- Senses a hand patting a robot's head, through a plastic crown 2 mm thick, as one plate of a capacitor.
- Datum: pan axis on the crown's inner face; x right, y rear, in mm.
- Flat area available: x ±25, y ±21.
- In the way: two pairs of plastic forks, |x| 20.1 to 24.9, y −19.5 to −8.5.
- Contact: a spring finger, 3.2 wide, presses upwards with 0.6 N at (−20.2, −4.3). It slides about 0.6 in y whenever the crown is fitted.
- A radio antenna stands from y 7 rearwards; keep metal well away from it.
- The crown comes off for service, so no wire may join this part to the frame.
- 5,000 a year, dry indoor air.

A capacitive plate needs area and hardly any thickness, so I blank it from 0.1 mm self-adhesive copper foil. It sticks straight to the crown, with no air gap to weaken the signal, and its bare copper side faces the spring.

The main field is 36 × 14 mm, about 500 mm². At x ±18 it passes between the forks with 2 mm to spare each side. It lies in the front half of the crown, away from the antenna.

The spring touches outside that field, so a tab of 10 × 6 mm runs out behind the left forks, 1 mm clear of them. The contact point falls near the tab's middle, with almost 3 mm to its front and rear edges. That covers the slide during fitting and some error in sticking. All corners are rounded to 1 mm, so they don't start to peel.

CAD program (OpenSCAD, mm):

```openscad
// Touch electrode.
//
// The origin is the middle of the main field, on the bare copper side. It lies at x 0, y -13.5 from the pan axis.
// x points right, y to the rear and z up; the adhesive side, at z = FOIL_T, sticks to the crown.

$fn = 96;

FOIL_W = 36;
FOIL_H = 14;
FOIL_T = 0.1;
FOIL_R = 1;
FOIL_TAB_X = [-24, -14];  // the touch spring presses on this tab
FOIL_TAB_Y = [6, 12];
FOIL_OUTLINE = [
    [-FOIL_W / 2, -FOIL_H / 2],
    [FOIL_W / 2, -FOIL_H / 2],
    [FOIL_W / 2, FOIL_H / 2],
    [FOIL_TAB_X[1], FOIL_H / 2],
    [FOIL_TAB_X[1], FOIL_TAB_Y[1]],
    [FOIL_TAB_X[0], FOIL_TAB_Y[1]],
    [FOIL_TAB_X[0], FOIL_TAB_Y[0]],
    [-FOIL_W / 2, FOIL_TAB_Y[0]]
];

// rounds the outer and the inner corners
module fillet(r) {
    offset(r = r) offset(r = -2 * r) offset(delta = r) children();
}

module foil() {
    linear_extrude(height = FOIL_T)
        fillet(FOIL_R)
            polygon(FOIL_OUTLINE);
}

foil();
```
